Design the lower shell of a 245 g folding quadcopter, 100,000 a year. Datum: ground z 0, centreline x 0, y towards the tail.

- It closes the frame above, whose rim is at z 36.5 up to y 26 and falls to z 22 from y 46. Four frame bosses end at z 11.5, at (±17, -9) and (±18.5, 79), for 1.7 mm screws.
- Rear arms turn on 2 mm pins at (±28, 73), through 110 degrees, and need stops at both ends. Each eye wants a round seat 10.8 across, top at z 13.5, notched for a sprung cam (18 N down). Arm undersides are at z 8.7. Thrust is 1.75 N, 70 mm out.
- A 27 mm wide board, y -12 to 58, lies at z 8 on screws at (±11, 14) and (±11, 52). Its processor sheds 1 W at y 33; a flow sensor looks down at (0, 8); a microSD card enters from the front.
- A battery 31.8 x 21.2, centred at z 24.3, enters from the tail. Its 7 mm wide latch hooks behind the rear wall, over a sill at z 9.5. It plugs into an upright contact board, 43.6 wide, y 4 to 5.6, which stands in this part from z 15 to 36.3.
- Under the 27 mm board lie a heat sink, at z 5.2 on pegs at (±10.5, 33), a range finder that looks down at (6.5, 6) and a 6.6 mm button at (0, 53). Over it lies the battery's tray, underside at z 11.9, which also wants posts at (±14, 67).
- The camera's cables come in over the front wall at x -10. The upper shell's screws at (±19.8, 18) and (±11, 78), heads 3.2 across, go up into the frame's deck through this floor.
- The tail stands on this part.

The rear arms load this shell most: 1.75 N x 70 mm = 0.12 N m at each hinge, plus the spring. I mould a PC-ABS tub with 1.1 mm walls and put each seat on a lug outside the flank. Two 1.2 mm ribs run right across the floor, 1.7 either side of the hinge line, and tie the lugs together; gussets carry them on underneath.

Each seat is cored out from below to keep its wall even. It has a pair of notches for each end of the fold. The open arm stops on the rear screw boss, so ribs brace that boss.

The floor lies at z 3, and two feet at (±12, 70) reach the ground. Four rows of six slots let the processor's heat out, and seven upright slots in the front wall let air in. Those and the card slot need one slide; everything else draws vertically. Wells sink the frame screws' heads, and a notch in the rear wall passes the battery.

The flanks tuck in by only 1.1 mm towards the floor. With 2.0 the floor's edge would be only 0.05 mm thick beside the driver holes at (±19.8, 18), and 0.18 mm beside the rear screw wells: too thin to fill. The feet of the rear screw bosses would also break out of the flanks by 0.7 mm. A tuck of 1.1 leaves 0.95 mm beside the driver holes and 1.08 mm beside the wells, and keeps the bosses inside.

The part in FreeCAD (millimetres):

```python
"""Belly."""

import math

import FreeCAD as App
import Part
from FreeCAD import Vector

WALL, SKIN = 1.2, 1.0  # what carries the arms and screws, and what only covers
DRAFT = 1.0
RIB_DRAFT = 0.6
PILOT, CLEAR, BOSS, HEAD_ROOM = 1.4, 1.9, 4.0, 3.6  # for 1.7 thread-forming screws
TAIL_Y = 86
DECK_Z = 36.5
NOSE_DECK_Z = 46.2
DECK_T = 1.35
SHOULDER_Z = 22
BELLY_SEAM = [(26, DECK_Z), (46, SHOULDER_Z), (100, SHOULDER_Z)]
SHELL_SCREWS = [(24.5, -15, NOSE_DECK_Z, WALL), (19.8, 18, DECK_Z, DECK_T), (11, 78, DECK_Z, DECK_T)]  # x, y, underside and thickness of the deck
BELLY_Z, BELLY_KNEE, BELLY_TUCK, BELLY_WALL = 3, 10, 1.1, 1.1  # the tuck leaves the floor's edge 0.95 thick beside the driver holes
BELLY_PLAN = [(22.6, -15, 3), (24.2, 26, 60), (25.0, 46, 30), (22.4, TAIL_Y + 0.2, 1.3)]
BELLY_SCREWS, BELLY_BOSS_Z, BELLY_BOSS = [(17, -9), (18.5, 79)], 11.5, 5.8
STOP_RIBS = [[(17.9, 81), (19.1, 81), (19.1, 86), (17.9, 86)], [(16.3, 80), (17.2, 80.9), (12.9, 86), (11.3, 86)]]  # they brace the bosses that stop the rear arms
FOOT_X, FOOT_Y, LUG_RIB, LUG_RIB_Y = 12, 70, 1.2, 1.7
TRAY_Z = 11.9
TRAY_Y = (9, 75)
TRAY_SCREWS = [(11, 14), (11, 52)]
VIDEO_Z = 8
VIDEO_Y = (-12, 58)
CHIP_Y, FLOW_Y, BUTTON_Y, BUTTON_D = 33, 8, 53, 6.6
SINK_Z = 5.2
SINK_L = 26
SINK_PEG = 10.5
VENT_ROWS = (22.5, 33, 43.5, 65)
RANGER = (6.5, 6)
INLET, INLET_PITCH = (18, 2.2, 12), 3.5  # z, width, height
CONTACT_Y, CONTACT_T, CONTACT_HALF, CONTACT_Z = 4, 1.6, 21.8, (15, 36.3)
PACK_Z = 24.3
PACK_W = 31.8
PACK_H = 21.2
LATCH_W = 7
LATCH_SILL = 9.5
FOLD = 110
EYE_R = 6.5
REAR = dict(hinge=(28, 73), heading=35, fold=-FOLD, flanks=(-8.8, -1.5), z=8.7, eye=21.7)
PIN_D = 2
PIN_DOWN = 12
SEAT_D = 10.8
SEAT_DOWN = 8.2
CAM_D = 8.6
CAM_HUB = 5
CAM_RISE, CAM_TIP, CAM_RAMP = 1.2, 4, 30  # depth of a notch, and the angles of half its floor and of each ramp
CAM_LEAD = 6  # each notch lies so far beyond its stop: the cam draws the arm home over the last 24 degrees, and about 50 mN m move it
UP = Vector(0, 0, 1)


def tan(degrees):
    return math.tan(math.radians(degrees))


def belt(circles, inset=0):
    """The wire of a belt laid anticlockwise round circles (x, y, r); a negative r is a hollow."""
    rings = [(Vector(x, y, 0), r - inset) for x, y, r in circles]
    runs = []
    for (a, ra), (b, rb) in zip(rings, rings[1:] + rings[:1]):
        way = math.atan2(b.y - a.y, b.x - a.x) - math.acos((ra - rb) / (b - a).Length)
        out = Vector(math.cos(way), math.sin(way), 0)
        runs.append((way, a + out * ra, b + out * rb))
    edges = []
    for k, (centre, r) in enumerate(rings):
        came = runs[k - 1][0]
        way, start, end = runs[k]
        first, last = (came, way) if r > 0 else (way + math.pi, came + math.pi)
        edges.append(Part.makeCircle(abs(r), centre, UP, math.degrees(first), math.degrees(last)))
        edges.append(Part.makeLine(start, end))
    return Part.Wire(edges)


def rounded(corners, insets=0):
    """The circles that round a polygon (x, y, r), anticlockwise, whose sides are moved in by insets."""
    insets = insets if isinstance(insets, list) else [insets] * len(corners)
    spots, circles = [Vector(c[0], c[1], 0) for c in corners], []
    for k, corner in enumerate(corners):
        a = (spots[k] - spots[k - 1]).normalize()
        b = (spots[(k + 1) % len(spots)] - spots[k]).normalize()
        turn = a.x * b.y - a.y * b.x
        r = max(corner[2] - min(insets[k - 1], insets[k]), 0.3) if turn > 0 else -max(corner[2] + insets[k], 0.3)
        centre = spots[k] + (b * (insets[k - 1] + r) - a * (insets[k] + r)) * (1 / turn)
        circles.append((centre.x, centre.y, r))
    return circles


def both(half):
    """A polygon from its right half."""
    return [*half, *((-c[0], *c[1:]) for c in reversed(half) if c[0])]


def pairs(spots):
    return [(side * x, *rest) for x, *rest in spots for side in (1, -1)]


def oblong(x, y, w, h, r=0.4):
    return [(x + sx * w / 2, y + sy * h / 2, r) for sx, sy in ((1, -1), (1, 1), (-1, 1), (-1, -1))]


def stack(levels):
    """A ruled loft through (height, wire)."""
    return Part.makeLoft([wire.translated(Vector(0, 0, z)) for z, wire in levels], True, True)


def pad(corners, z0, z1, draft=DRAFT):
    """A rounded polygon at z0 that narrows towards z1."""
    return stack([(z0, belt(rounded(corners))), (z1, belt(rounded(corners, abs(z1 - z0) * tan(draft))))])


def post(x, y, d, z0, z1, draft=RIB_DRAFT):
    """A round post or hole, d across at z0, that narrows towards z1."""
    foot, way, height = Vector(x, y, z0), Vector(0, 0, 1 if z1 > z0 else -1), abs(z1 - z0)
    if not draft:
        return Part.makeCylinder(d / 2, height, foot, way)
    return Part.makeCone(d / 2, d / 2 - height * tan(draft), height, foot, way)


def bore(x, y, d, z0, z1, lead=0.25):
    """The tools for a cored hole from its mouth at z0, with a lead-in."""
    return [
        post(x, y, d, z0, z1, 0),
        post(x, y, d + 2 * lead, z0, z0 + math.copysign(lead * 1.5, z1 - z0), 45),
    ]


def polygon(points):
    return Part.makePolygon([*points, points[0]])


def below(line):
    """All that lies under a line (x, z), drawn along the whole piece."""
    points = [*line, (line[-1][0], -60), (line[0][0], -60)]
    return Part.Face(polygon([Vector(x, -TAIL_Y, z) for x, z in points])).extrude(Vector(0, 2 * TAIL_Y, 0))


def above(line, half=60):
    """All that lies over a line (y, z), drawn right across the piece."""
    points = [*line, (line[-1][0], 120), (line[0][0], 120)]
    return Part.Face(polygon([Vector(-half, y, z) for y, z in points])).extrude(Vector(2 * half, 0, 0))


def turned(points, x, y):
    """A profile (r, z) revolved about an upright axis."""
    return Part.Face(polygon([Vector(x + r, y, z) for r, z in points])).revolve(Vector(x, y, 0), UP, 360)


def arm_point(arm, u, v, side=1, fold=0):
    """Where a point of an arm lies in the plan."""
    p = Vector(*arm["hinge"], 0) + App.Rotation(UP, arm["heading"] + fold).multVec(Vector(u, v, 0))
    return side * p.x, p.y


def arm_slot():
    """The way that a rear arm's root sweeps through the shell's wall, on both sides; the open arm stops on a screw boss."""
    stop = arm_point(REAR, 21.2, REAR["flanks"][0], fold=-FOLD)[1]
    slot = pad([(40, stop, 0.4), (40, TAIL_Y - 3.2, 0.4), (19.5, TAIL_Y - 3.2, 0.4), (19.5, stop, 0.4)], REAR["z"] - 0.3, 42, -RIB_DRAFT)
    return [slot, slot.mirror(Vector(0, 0, 0), Vector(1, 0, 0))]


def detent(inner, outer):
    """The notches that take the cam's two ridges: a flat between helical ramps, under the xy plane and along x."""
    steps = sorted(pairs([(CAM_TIP, -CAM_RISE), (CAM_TIP + 1.05 * CAM_RAMP, 0.05 * CAM_RISE)]))
    notches = []
    for turn in (0, 180):
        sections = []
        for angle, z in steps:
            section = polygon([Vector(inner, 0, z), Vector(outer, 0, z), Vector(outer, 0, 0.5), Vector(inner, 0, 0.5)])
            sections.append(section.rotated(Vector(0, 0, 0), UP, turn + angle))
        notches.append(Part.makeLoft(sections, True, True))
    return notches


def hinge_seat(arm, side, z):
    """The journal under an eye, with a pair of notches for each end of the fold."""
    x, y = arm_point(arm, 0, 0, side)
    top = arm["eye"] - SEAT_DOWN
    seat = turned([(0, z), (SEAT_D / 2 + 0.04, z), (SEAT_D / 2 - 0.02, top - 0.3), (SEAT_D / 2 - 0.3, top), (0, top)], x, y)
    lead = math.copysign(CAM_LEAD, arm["fold"])
    for fold in (-lead, arm["fold"] + lead):
        px, py = arm_point(arm, 1, 0, side, fold)
        way = math.degrees(math.atan2(py - y, px - x))
        for notch in detent(CAM_HUB / 2 - 0.2, CAM_D / 2 + 0.25):
            seat = seat.cut(notch.rotated(Vector(0, 0, 0), UP, way).translated(Vector(x, y, top)))
    for hole in bore(x, y, PIN_D + 0.04, top, arm["eye"] - PIN_DOWN, 0.3):  # the pin is captive between two blind holes
        seat = seat.cut(hole)
    return seat.removeSplitter()


def core_out(x, y, z0, z1):
    """The ring that hollows a hinge seat from below."""
    return turned([(2.1, z0 - 1), (4.3, z0 - 1), (4.2, z1), (2.2, z1)], x, y)


def tub(inset=0):
    """The belly's body: tucked in towards the floor, but for its square tail."""
    def level(z, tuck):
        lean = inset + (SHOULDER_Z - z) * tan(DRAFT)
        return z, belt(rounded(both(BELLY_PLAN), [lean + tuck * (k != len(BELLY_PLAN) - 1) for k in range(2 * len(BELLY_PLAN))]))

    return stack([level(BELLY_Z + inset, BELLY_TUCK * (1 - inset / (BELLY_KNEE - BELLY_Z))), level(BELLY_KNEE, 0), level(DECK_Z + 2 + inset, 0)])


def lug_plan(side, inset=0):
    """The lug under a rear eye."""
    x, y = REAR["hinge"]
    circles = [(side * 22.8, y - 6.5, 1.8), (side * x, y, EYE_R - 0.2), (side * 22.8, y + 6.5, 1.8)]
    return belt(circles[::side], inset)


def belly_notches():
    """Notches in the belly's rim: for the pack, its latch and the camera's cables."""
    return [
        pad(oblong(0, TAIL_Y + 1, PACK_W + 0.8, 5.4), PACK_Z - PACK_H / 2 - 0.2, 42, -DRAFT),
        pad(oblong(0, TAIL_Y + 1, LATCH_W + 0.6, 5), LATCH_SILL, 15, -DRAFT),
        pad(oblong(-10, BELLY_PLAN[0][1], 6, 6), 26, 42, -DRAFT),
    ]


def front_slots():
    """The way in for a microSD card, 11 x 1, and over it, behind the camera, the inlets for cooling air."""
    slots = [(0, VIDEO_Z - 0.8, 13, 2.2), *[(INLET_PITCH * k, *INLET) for k in range(-3, 4)]]
    # drawn in x, z; heights are -y
    return [pad(oblong(*slot, 0.6), 20, -VIDEO_Y[0]).rotated(Vector(0, 0, 0), Vector(1, 0, 0), 90) for slot in slots]


def floor_holes():
    """The vents and the windows in the floor."""
    wires = []
    for y in VENT_ROWS:
        for k in range(6):
            x = 3 * (k - 2.5)
            wires.append(belt([(x, y - (8.5 - 1.4) / 2, 0.7), (x, y + (8.5 - 1.4) / 2, 0.7)]))
    wires.append(belt(rounded(oblong(*RANGER, 3.6, 5.6, 1))))
    holes = [Part.Face(wire.translated(Vector(0, 0, BELLY_Z))).extrude(Vector(0, 0, BELLY_WALL)) for wire in wires]
    holes.append(Part.makeCylinder(3, BELLY_WALL, Vector(0, FLOW_Y, BELLY_Z)))
    holes.append(Part.makeCylinder(BUTTON_D / 2 + 0.2, BELLY_WALL, Vector(0, BUTTON_Y, BELLY_Z)))
    return holes


def make_belly():
    floor, ribs = BELLY_Z + BELLY_WALL, [REAR["hinge"][1] + way * LUG_RIB_Y for way in (1, -1)]

    inside = []
    for y in ribs:  # they tie the two hinge lugs together across the floor
        inside.append(pad(oblong(0, y, 52, LUG_RIB, 0.3), REAR["z"] - 0.4, BELLY_Z, -RIB_DRAFT))
    for x, y in pairs([(CONTACT_HALF, CONTACT_Y - 0.85), (CONTACT_HALF, CONTACT_Y + CONTACT_T + 0.85)]):  # the contact board's slots
        inside.append(pad(oblong(x, y, 5.4, 1.75, 0.6), BELLY_Z, 31, RIB_DRAFT))
    for x, y in pairs([(CONTACT_HALF + 0.4, CONTACT_Y + CONTACT_T / 2)]):
        inside.append(pad(oblong(x, y, 4.4, 3), BELLY_Z, CONTACT_Z[0], RIB_DRAFT))
    for rib in STOP_RIBS:
        for side in (1, -1):
            inside.append(pad([(side * x, y, 0.3) for x, y in rib][::side], BELLY_BOSS_Z - 0.3, BELLY_Z, -RIB_DRAFT))
    room = tub(BELLY_WALL)
    for solid in inside:
        room = room.cut(solid)

    # gussets carry those ribs on under the lugs
    under = below(sorted(pairs([(20.6, BELLY_Z), (26.6, BELLY_Z + 5)])))
    gussets = [pad(oblong(0, y, 52, LUG_RIB + 0.1, 0.3), REAR["z"] - 2, BELLY_Z, RIB_DRAFT).cut(under) for y in ribs]

    belly = tub().fuse(gussets).removeSplitter()
    belly = belly.cut(room)
    belly = belly.cut(above([(-60, DECK_Z), *BELLY_SEAM]))
    for notch in arm_slot() + belly_notches() + front_slots():
        belly = belly.cut(notch)
    belly = belly.removeSplitter()

    solids, holes = [], []
    for x, y in pairs(BELLY_SCREWS):
        solids.append(post(x, y, BELLY_BOSS, BELLY_BOSS_Z, floor - 0.3, -RIB_DRAFT))
    for side in (1, -1):
        solids.append(stack([(REAR["z"] - drop, lug_plan(side, inset)) for drop, inset in ((2.8, 1.2), (1.1, 0.02), (0.3, 0))]))
        solids.append(hinge_seat(REAR, side, REAR["z"] - 1))
        holes.append(core_out(*arm_point(REAR, 0, 0, side), REAR["z"] - 2.8, REAR["eye"] - SEAT_DOWN - CAM_RISE - SKIN))
        solids.append(pad(oblong(side * FOOT_X, FOOT_Y, 2.4, 10, 1.1), BELLY_Z + 0.5, 0, 6))
    for x, y in pairs(BELLY_SCREWS):
        holes.append(post(x, y, HEAD_ROOM + 0.1, BELLY_Z - 0.1, BELLY_BOSS_Z - WALL, RIB_DRAFT))
        holes.append(post(x, y, CLEAR, BELLY_Z, BELLY_BOSS_Z + 0.1, 0))
    for x, y in pairs(TRAY_SCREWS):
        solids.append(post(x, y, BOSS, floor - 0.2, VIDEO_Z))
        holes += bore(x, y, PILOT, VIDEO_Z, floor - 0.2)
    for x, y in pairs([(SINK_PEG, CHIP_Y)]):
        solids.append(pad(oblong(x, y, 2.4, SINK_L - 4, 1), floor - 0.2, SINK_Z))
        solids.append(post(x, y, 1.9, SINK_Z - 0.1, SINK_Z + 1.8, 3))
    for x, y in pairs([(14, TRAY_Y[1] - 8)]):
        solids.append(post(x, y, 2.4, floor - 0.2, TRAY_Z))
    holes += floor_holes()
    for x, y, *_ in pairs(SHELL_SCREWS[1:]):  # with the pack out, a driver reaches the upper shell's screws through these
        holes.append(post(x, y, HEAD_ROOM - 0.2, BELLY_Z - 0.1, BELLY_KNEE, -RIB_DRAFT))

    for solid in solids:
        belly = belly.fuse(solid)
    belly = belly.removeSplitter()
    for hole in holes:
        belly = belly.cut(hole)
    return belly.removeSplitter()


result = make_belly()
Part.show(result)
```
